- Keeps a drone's battery socket upright and flush with the deck while packs are plugged in and pulled out by hand.
- Datum: the floor plate's upper face, under the middle of the deck's opening. The deck is 4 mm thick and its underside is at 25.
- Opening: 13 mm wide and 35 mm long, with corners of 2 mm toward the nose and 5.5 mm toward the tail.
- Socket: 10 × 21 × 18 mm, mouth up at 29. Below it hang two solder cups, 6.4 mm across and 8 mm long, in boots of 7.6 mm. Their stiff 6.5 mm leads run off toward the nose, soldered on beforehand.
- The floor plate is screwed to the deck through its own posts, which must take all the clamping.
- Two 4.4 mm leads to a tail outlet run past, one on each side, and need gripping.
- 1,000 a year, outdoors.

The socket arrives with its leads on, so it can't be threaded through a hole. The holder is open toward the nose and the socket slides in from there, onto two ledges at 11 mm, 8.2 mm apart, between which the booted cups pass. Below the ledges the sides are open too, so the leads can turn.

Ledges, undercuts and eyes would need a mould with several slides. At 1,000 a year I print it in PA12 powder.

A neck fills the deck's opening with 0.2 mm of play. The socket is glued in, and a collar that reaches 1.5 mm past the opening catches beneath the deck when a pack is pulled out. The collar stops 0.3 mm short of the deck, so the posts take the clamp. A floor 1.5 mm thick keeps the cups off the plate. The push of a plug goes through a 3 mm back wall, which should be tried with a stiff plug.

An eye on each side, 4.3 mm in bore, grips a 4.4 mm lead.

CAD program (CadQuery, mm):

```python
"""Socket holder. The wired socket slides in from the front, onto two ledges; the floor keeps its cups off the plate, and the top plate catches the collar."""

import cadquery as cq

PLATE_T = 4
BAY_H = 25
SOCKET_WINDOW = (13, 35)
PRINT_PLAY = 0.3  # the standoffs, and no printed piece, take the clamp of the plates
INLET = (10, 21, 18)
INLET_Y = -6
HOLDER_COLLAR, HOLDER_FLOOR, HOLDER_LEDGE, HOLDER_BACK = (1.5, 2), 1.5, (4.1, 1.3), 3
HOLDER_EYE, HOLDER_EYE_AT = (6.6, 4.3, 6), (8.4, 14.5)  # outside, bore, length; across, height: they grip the tail plug's leads


def socket_shape(z, thickness, inset=0.0):
    """Square toward the nose and round toward the tail."""
    w, l = (size - 2 * inset for size in SOCKET_WINDOW)
    return (
        cq.Workplane("XY", origin=(0, 0, z))
        .rect(w, l)
        .extrude(thickness)
        .edges("|Z and <Y")
        .fillet(2 - inset)
        .edges("|Z and >Y")
        .fillet(5.5 - inset)
    )


def from_back(width, length, thickness, y, z):
    """A box that runs forward from y and up from z."""
    return cq.Workplane("XY", origin=(0, y - length / 2, z)).box(
        width, length, thickness, centered=(True, True, False)
    )


height, seat, (rim, collar) = BAY_H + PLATE_T, BAY_H + PLATE_T - INLET[2], HOLDER_COLLAR
front, back, under = -SOCKET_WINDOW[1] / 2, INLET_Y + INLET[1] / 2, BAY_H - PRINT_PLAY
eyes = [HOLDER_EYE_AT, (-HOLDER_EYE_AT[0], HOLDER_EYE_AT[1])]

holder = (
    socket_shape(under, height - under, 0.2)
    .union(socket_shape(under - collar, collar, -rim))
    .union(from_back(SOCKET_WINDOW[0] + 2 * rim, back + HOLDER_BACK - front, under - collar, back + HOLDER_BACK, 0))
    .union(
        cq.Workplane("XZ", origin=(0, front, 0))
        .pushPoints(eyes)
        .circle(HOLDER_EYE[0] / 2)
        .extrude(-HOLDER_EYE[2])
    )
    .cut(
        cq.Workplane("XZ")
        .pushPoints(eyes)
        .circle(HOLDER_EYE[1] / 2)
        .extrude(SOCKET_WINDOW[1], both=True)
    )
    .cut(from_back(INLET[0] + PRINT_PLAY, SOCKET_WINDOW[1], INLET[2], back, seat))
    .cut(from_back(2 * HOLDER_LEDGE[0], SOCKET_WINDOW[1], seat, back, HOLDER_FLOOR))
    .cut(from_back(2 * SOCKET_WINDOW[0], SOCKET_WINDOW[1], seat - HOLDER_LEDGE[1] - HOLDER_FLOOR, back, HOLDER_FLOOR))
)

result = holder
```
